A router hangs from a robot's hand on a welded aluminium bracket. Yours is the plate that meets the hand. Datum: the flange's axis and face, x toward the router.

The hand has an ISO 9409-1-50-4-M6 flange: four M6 threads, 12.5 deep, on a 50 circle at 45°, and a 6 mm dowel at x = -25. A centring ring has to be held in your plate, where it is 31.54 mm outside, and stands into the flange, where it is 31.46; the tool's cable plug passes through it. Under your plate come a front plate, 96 wide, from x = 50 to 60, and two side plates from x = -51 to 50 with their outer faces at y = ±46.

The worst load is 15 kg at the cutter, 107 mm off the axis and 196 mm from the flange, in any attitude. Dusty work; 20 a year.

The load's lever is √(107² + 196²) = 223 mm, so the plate passes 15 x 9.81 x 0.223 = 33 N m into four M6 screws. They stand on a 35 mm square, which makes under 0.7 kN each, even when the load tips it over a corner. Stiffness and a true seat matter more than strength.

I take 5052, 10 mm thick when finished, which welds well to the other plates. The plate is 115 x 96 mm. It ends flush with the front plate, and runs 2 mm past the side plates and 4 mm past their rear ends, as a ledge for the welds.

The outline is laser-cut from 12 mm sheet. The welds pull the plate, so its seat is skimmed flat on the mill after welding, which brings it down to 10 mm. The 31.5 bore and the 6 mm dowel hole are finished in the same clamping, because they place the cutter; the centring ring is then pressed into the bore. The screw holes are plain 6.6 mm. An M6 x 20 then has 10 mm of thread in the flange. Tumbling breaks the edges before the welding; those that the mill leaves are broken by hand.

The part in CadQuery (millimetres):

```python
"""Bracket top. z = 0 is the flange's face, and z points down from it, through the plate."""

import cadquery as cq

CLEAR = {3: 3.4, 4: 4.5, 5: 5.5, 6: 6.6, 8: 9, 10: 11, 12: 13.5, 16: 17.5, 30: 33}  # ISO 273 medium

TOOL_PCD = 50
TOOL_PILOT = 31.5
TOOL_M = 6
TOOL_DOWEL = 6

TOOL_PLATE_T = 10
WEDGE_X = (-55, 60)
WEDGE_W = 96


def make_bracket_top():
    return (
        cq.Workplane("XY")
        .center(sum(WEDGE_X) / 2, 0)
        .rect(WEDGE_X[1] - WEDGE_X[0], WEDGE_W)
        .extrude(TOOL_PLATE_T)
        .workplane(offset=TOOL_PLATE_T, origin=(0, 0, 0))
        .hole(TOOL_PILOT)
        .polarArray(TOOL_PCD / 2, 45, 360, 4)
        .hole(CLEAR[TOOL_M])
        .pushPoints([(-TOOL_PCD / 2, 0)])
        .hole(TOOL_DOWEL)
    )


result = make_bracket_top()
```
